- Wipes dust off a steel guide rail ahead of a roller, and oils it.
- Datum: the rail's middle; distances count toward its crest.
- The rail has two running flanks, each 30° to its centre line. It is 33.5 mm wide at the datum and 16.2 mm at its flat crest, 15 mm out.
- The wiper is clamped between a bar and a cover, over an area 30 mm wide and 50 mm long that lies from 20 to 50 mm out. Two M6 screws, 26 mm apart, pass through at 35 mm.
- The rail slides by at up to 20 mm/s, in both directions.
- Grinding dust, indoors. It is a wearing part, changed by the user.
- Eight to a machine, 320 a year.

It has to hold oil, follow the rail and be cheap to replace. Wool felt, 8 mm thick, does all three: it soaks up oil, gives it off slowly and does not scratch the ground flanks. It is laser-cut, so the notch comes out to shape without a die.

The outline is a 50 × 50 mm square from the rail's middle to the outer edge of the clamp, with a notch that copies the rail. The notch is 0.5 mm narrower on each side, 32.5 mm at the mouth and 15.2 mm at the crest, so both flanks are always pressed. At the crest itself it only touches, since no roller runs there.

The metal clamp starts at 20 mm, 5 mm clear of the crest, so only felt meets the rail. Two 6.6 mm holes pass the screws. Undoing these frees the felt, which pulls straight off the rail.

CAD program (FreeCAD, mm):

```python
"""Wiper felt. x counts from the rail's middle toward its crest."""

import math
import FreeCAD as App
import Part
from FreeCAD import Vector

CLEAR = {3: 3.4, 4: 4.5, 5: 5.5, 6: 6.6, 8: 9, 10: 11, 12: 13.5, 16: 17.5, 20: 22}  # ISO 273
GUIDE_AF, GUIDE_STOCK = 30, 0.5  # hexagon bar; its running flanks are ground on the straightened weldment, not planed
VEE_SLOPE = math.tan(math.radians(30))
GUIDE_CREST = (GUIDE_AF / 2 - 2 * GUIDE_STOCK) * VEE_SLOPE
WIPER_OUT = 35
WIPER_W = 50
WIPER_SCREWS = 26
WIPER_BAR = (30, 10)
FELT_T, FELT_PRESS = 8, 0.5

crest = GUIDE_CREST - FELT_PRESS
mouth = crest + GUIDE_AF / 2 * VEE_SLOPE
felt = Part.makeBox(WIPER_OUT + WIPER_BAR[0] / 2, WIPER_W, FELT_T, Vector(0, -WIPER_W / 2, 0))
notch = Part.Face(Part.makePolygon([
    Vector(0, -mouth, 0),
    Vector(GUIDE_AF / 2, -crest, 0),
    Vector(GUIDE_AF / 2, crest, 0),
    Vector(0, mouth, 0),
    Vector(0, -mouth, 0),
])).extrude(Vector(0, 0, FELT_T))
felt = felt.cut(notch)
for y in (-WIPER_SCREWS / 2, WIPER_SCREWS / 2):
    felt = felt.cut(Part.makeCylinder(CLEAR[6] / 2, FELT_T + 2, Vector(WIPER_OUT, y, -1)))

result = felt
Part.show(result)
```
